A carton gripper has two vacuum zones side by side, 164 mm from centre to centre. Design the body of one zone.

With the origin at the middle of its top face:

- Above: four M5 screws on 64 x 54 mm hang it from a plate and reach 7.7 mm into it.
- Below: 21 suction cups, 7 x 3 on a grid of 40 x 54 mm, each with an M6 stem 7 mm long.
- Inside: an ejector barrel, 30 mm across, enters from one end along the centre line, 30 mm below the top, and reaches 149 mm in.
- Both ends: covers with foam gaskets, held by four M4 screws on 148 x 48 mm. The gaskets are open only over the middle 44 x 46 mm.

It lifts 16 kg and sees -60 kPa. The ejector draws 320 L/min, and -40 kPa is due within 0.2 s; the cups hold about 0.6 L. 800 a year.

Evacuation time decides the section. An open box of 160 x 60 x 274 mm, with the cups, would hold nearly 2.9 L and take 0.27 s at a steady 320 L/min. So I divide it: only a middle void for the ejector and a gallery 9.6 mm high over each outer row of cups are evacuated. That is 1.4 L with the cups, and 0.13 s. An ejector's flow falls as the vacuum deepens, so the 0.2 s is still to be tested.

Such a section is constant along its length, so it is extruded in 6063-T6, sawn and drilled. Walls are 2.2 mm. The widest evacuated roof spans 44 mm and sees about 12 MPa at -60 kPa.

The metal for threads is in the profile: rails 15 mm deep under the M5 screws, ribs that make the floor 7 mm thick over each row of cups, and solid corners for the M4 threads. The M5 holes end inside the rails, so they can't leak.

At both ends an 8 mm notch, 12 mm deep, is drilled into each web and joins the galleries to the middle.

CAD program (CadQuery, mm):

```python
"""Vacuum chamber."""

import math
import cadquery as cq

CHAMBER = (274, 160, 60)       # one vacuum zone: length, width, height
CHAMBER_WALL = 2.2
RAIL, RAIL_Y, PORT_IN, BRIDGE_SCREWS = (10, 15), 27, 6, 64  # screw rails, each on a web, and screw ports in the profile
CUP_RIB, CUP_THREAD = (12, 7), 6  # a rib over each row of cups
GALLERY_H, WEB_NOTCH = 9.6, (8, 12)  # a low gallery over each outer row of cups, and the notches that join it to the middle void
CUP_GRID = (7, 3)
CUP_PITCH = (40, 54)
PITCH = {3: 0.5, 4: 0.7, 5: 0.8, 6: 1, 8: 1.25, 10: 1.5, 12: 1.75}
TAP_DRILL = {3: 2.5, 4: 3.3, 5: 4.2, 6: 5, 8: 6.8, 10: 8.5, 12: 10.2}


def chamfered(points):
    """A polygon whose corners with a third number are broken by that much."""
    out = []
    for before, p, after in zip(points[-1:] + points[:-1], points, points[1:] + points[:1]):
        if len(p) == 2:
            out.append(p)
            continue
        for q in (before, after):
            f = p[2] / math.dist(p[:2], q[:2])
            out.append((p[0] + (q[0] - p[0]) * f, p[1] + (q[1] - p[1]) * f))
    return out


def half_section(points):
    """Radius and height, to be turned about z."""
    return cq.Workplane("XZ").polyline(points).close().revolve(360, (0, 0), (0, 1)).val()


def drilled(d, depth, point=140):
    """A plain blind hole, along +z."""
    r = d / 2
    return half_section([(0, 0), (r, 0), (r, depth), (0, depth + r / math.tan(math.radians(point / 2)))])


def tapped(d, depth, point=140):
    """A blind thread, along +z: it is drilled three pitches deeper."""
    r, core, deep = d / 2, TAP_DRILL[d] / 2, depth + 3 * PITCH[d]
    tip = deep + core / math.tan(math.radians(point / 2))
    return half_section([(0, 0), (r, 0), (r, depth), (core, depth), (core, deep), (0, tip)])


def chamber_rooms():
    """The voids of the profile, as y and z; the chamber's top is z = 0. Only the middle one and the two galleries are evacuated: 1.4 litres with the cups."""
    y, top, floor, web = CHAMBER[1] / 2 - CHAMBER_WALL, -CHAMBER_WALL, CHAMBER_WALL - CHAMBER[2], CHAMBER_WALL / 2
    boss, rib_top, roof = 2 * PORT_IN, CUP_RIB[1] - CHAMBER[2], floor + GALLERY_H
    boss_y = CHAMBER[1] / 2 - boss
    rib = lambda at: [(at - CUP_RIB[0] / 2, floor), (at - CUP_RIB[0] / 2, rib_top, 1), (at + CUP_RIB[0] / 2, rib_top, 1), (at + CUP_RIB[0] / 2, floor)]
    rail = lambda way, z: [(RAIL_Y + way * web, z), (RAIL_Y + way * web, -RAIL[1]), (RAIL_Y + way * RAIL[0] / 2, -RAIL[1], 1), (RAIL_Y + way * RAIL[0] / 2, top)]
    mirrored = lambda points: [(-p[0], *p[1:]) for p in reversed(points)]
    gallery = [(RAIL_Y + web, floor), *rib(CUP_PITCH[1]), (boss_y, floor), (boss_y, roof), (RAIL_Y + web, roof)]
    idle = [(y, roof + CHAMBER_WALL), (y, -boss), (boss_y, -boss, 3), (boss_y, top), *reversed(rail(1, roof + CHAMBER_WALL))]
    return [chamfered(room) for room in (mirrored(idle), mirrored(gallery), [*rib(0), *rail(-1, floor), *mirrored(rail(-1, floor))], gallery, idle)]


chamber = (
    cq.Workplane("XY")
    .box(*CHAMBER)
    .translate((0, 0, -CHAMBER[2] / 2))
    .edges("|X")
    .chamfer(2)
)
for room in chamber_rooms():
    chamber = chamber.cut(
        cq.Workplane("YZ", origin=(-CHAMBER[0] / 2, 0, 0)).polyline(room).close().extrude(CHAMBER[0])
    )

# bridge screws, in the rails
bridge_thread = tapped(5, 10)
chamber = chamber.cut(
    cq.Workplane(cq.Plane(origin=(0, 0, 0), xDir=(1, 0, 0), normal=(0, 0, -1)))
    .rarray(BRIDGE_SCREWS, 2 * RAIL_Y, 2, 2)
    .eachpoint(lambda loc: bridge_thread.moved(loc), True)
)

# cup threads, through the ribs
chamber = chamber.cut(
    cq.Workplane("XY", origin=(0, 0, -CHAMBER[2]))
    .rarray(*CUP_PITCH, *CUP_GRID)
    .circle(CUP_THREAD / 2)
    .extrude(CUP_RIB[1])
)

# Threads for the end caps, and a notch at each end of the webs that lets the air pass from the galleries.
end_thread = tapped(4, 12)
notch = drilled(*WEB_NOTCH, point=118)
for i in (-1, 1):
    end = cq.Plane(origin=(i * CHAMBER[0] / 2, 0, -CHAMBER[2] / 2), xDir=(0, 1, 0), normal=(-i, 0, 0))
    chamber = chamber.cut(
        cq.Workplane(end)
        .rarray(CHAMBER[1] - 2 * PORT_IN, CHAMBER[2] - 2 * PORT_IN, 2, 2)
        .eachpoint(lambda loc: end_thread.moved(loc), True)
    )
    gallery_mid = cq.Plane(
        origin=(i * CHAMBER[0] / 2, 0, CHAMBER_WALL + GALLERY_H / 2 - CHAMBER[2]),
        xDir=(0, 1, 0),
        normal=(-i, 0, 0),
    )
    chamber = chamber.cut(
        cq.Workplane(gallery_mid)
        .pushPoints([(-RAIL_Y, 0), (RAIL_Y, 0)])
        .eachpoint(lambda loc: notch.moved(loc), True)
    )

result = chamber
```
